Air at 0.4 to 0.7 MPa lifts this piston by 1.5 mm to open a glue valve, and a spring returns it, in an aluminium cylinder of 16 mm bore at about 150 °C. Taking its underside as datum, it holds the end of a steel needle, 2.52 mm across and 8.6 mm long above a 3.175 mm shoulder. A compression spring, 12 mm outside and of 1.4 mm wire, sits on it at 7 mm and pushes with 39 to 49 N; an M5 stop screw waits above the spring's middle, 10.5 mm up. A 13 × 1.5 mm O-ring seals it. If the nozzle is taken off, the piston drops 2 mm onto a ledge with a 13 mm hole. The yearly number is 300.

At 0.4 MPa the ring area gives 193 × 0.4 = 77 N, enough for the 49 N spring with the valve open.

Free-cutting brass is turned in one go and reamed 2.5 mm, a press fit on the needle. It does not gall on aluminium as aluminium would, and it grows less than the cylinder, so heat cannot close the gap. The piston is 15.9 mm across, which leaves 0.05 mm all round.

The O-ring groove has a 13.4 mm root and is 2 mm wide. It leaves 1.3 mm for the 1.5 mm cord, a squeeze of 13%, and stands midway in the 7 mm height with 2.5 mm of metal on each side.

An 8.6 mm boss, 2 mm high, centres the spring's 9.2 mm inside and meets the stop screw after 1.5 mm. The lower edge is chamfered to enter the bore.

The part in build123d (millimetres):

```python
"""Piston."""

from build123d import *

CUT = Mode.SUBTRACT
CYLINDER_BORE = 16
PISTON_H = 7
PISTON_BOSS = 2


def outline(*corners):
    """A closed outline; a corner's third number is its radius."""
    ring = [c[:2] for c in corners]
    if sum(a[0] * b[1] - a[1] * b[0] for a, b in zip(ring, ring[1:] + ring[:1])) < 0:
        ring.reverse()
    with BuildSketch() as s:
        Polygon(*ring, align=None)
        for x, y, radius in [c for c in corners if len(c) > 2 and c[2]]:
            fillet(s.vertices().sort_by_distance((x, y, 0))[0], radius)
    return s.sketch


def patch(x, y, radius=0):
    return outline((x[0], y[0], radius), (x[1], y[0], radius), (x[1], y[1], radius), (x[0], y[1], radius))


def turned(*profile, mode=Mode.ADD):
    """A revolve about z of (diameter, height) corners."""
    revolve(Plane.XZ * outline(*[(d / 2, z) for d, z in profile]), Axis.Z, mode=mode)


def groove(root, z, width):
    revolve(Plane.XZ * patch((root / 2, root), (z, z + width)), Axis.Z, mode=CUT)


PISTON_D, PISTON_BORE, PISTON_GROOVE = CYLINDER_BORE - 0.1, 2.5, (13.4, 2.5, 2)
PISTON = [(PISTON_D - 0.6, 0), (PISTON_D, 0.3), (PISTON_D, PISTON_H), (8.6, PISTON_H), (8.6, PISTON_H + PISTON_BOSS)]

with BuildPart() as p:
    turned((PISTON_BORE, 0), *PISTON, (PISTON_BORE, PISTON_H + PISTON_BOSS))
    groove(*PISTON_GROOVE)

result = p.part
```
